- Corner upright in the cabinet frame of a free-standing vacuum coater that weighs 390 kg dry.
- Datum: centre of the post's foot. A 12 mm caster plate lies under the foot; the underside of the deck is 954 mm above it.
- The caster's stem stands 40 mm inward and 40 mm to the rear of the post's axis; its wheel swivels round the stem at 31 mm.
- Four rails, 40 mm square, butt against two adjacent faces: two are centred 20 mm above the foot, two 20 mm below the top.
- A 1.5 mm side skin lies flat on the outer face, 20 mm from the axis. On the rear posts a second skin lies on the back.
- The floor pan, 40 to 44 mm above the foot, starts 25 mm from the axis.
- Load: on an uneven floor the machine rocks on two diagonal corners, so one post takes 390 × 9.81 / 2 = 1.9 kN.
- Dry laboratory air.
- 120 a year.

The post holds the deck 954 mm above the caster plate and gives rails and skins flat faces to be welded to. It is a sawn length of 40 × 40 × 2 mm square tube in S235, powder coated after the frame is welded.

- **Section:** 40 mm matches the rails, so their faces finish flush with the post and the skin lies flat across both.
- **Strength:** this does not set the size. The tube has 294 mm² of steel, so 1,913 / 294 = 6.5 N/mm² in plain compression. The caster also bends the post: with its wheel swung farthest out, the load acts 40 + 31 / √2 = 62 mm off the axis both ways. Even if the rails took none of it, that adds 2 × 1,913 × 62 / (69,400 / 20) = 68 N/mm², which makes 75 N/mm² against a yield point of 235. Pressed along its axis, it would yield only at 235 × 294 = 69 kN, and buckle later still, at π² × 210,000 × 69,400 / 954² = 158 kN.
- **Floor pan:** the post's face is 20 mm from its axis, which leaves 5 mm to the pan.
- **No holes or notches:** rails, skins and caster plate are welded on, so one plain length, cut square, serves all four corners.

CAD program (CadQuery, mm):

```python
"""Post."""

import cadquery as cq

DECK_Z = 1050
DECK_T = 2
TUBE, TUBE_WALL, TUBE_R = 40, 2, 4
CASTER_H = 82
PAD_T = 12
FRAME_Z = CASTER_H + PAD_T
FRAME_TOP = DECK_Z - DECK_T
POST_L = FRAME_TOP - FRAME_Z


def rounded(w, h, r, length):
    return cq.Workplane("XY").rect(w, h).extrude(length).edges("|Z").fillet(r)


def square_tube(length):
    outer = rounded(TUBE, TUBE, TUBE_R, length)
    inner = rounded(TUBE - 2 * TUBE_WALL, TUBE - 2 * TUBE_WALL, TUBE_R - TUBE_WALL, length)
    return outer.cut(inner)


result = square_tube(POST_L)
```
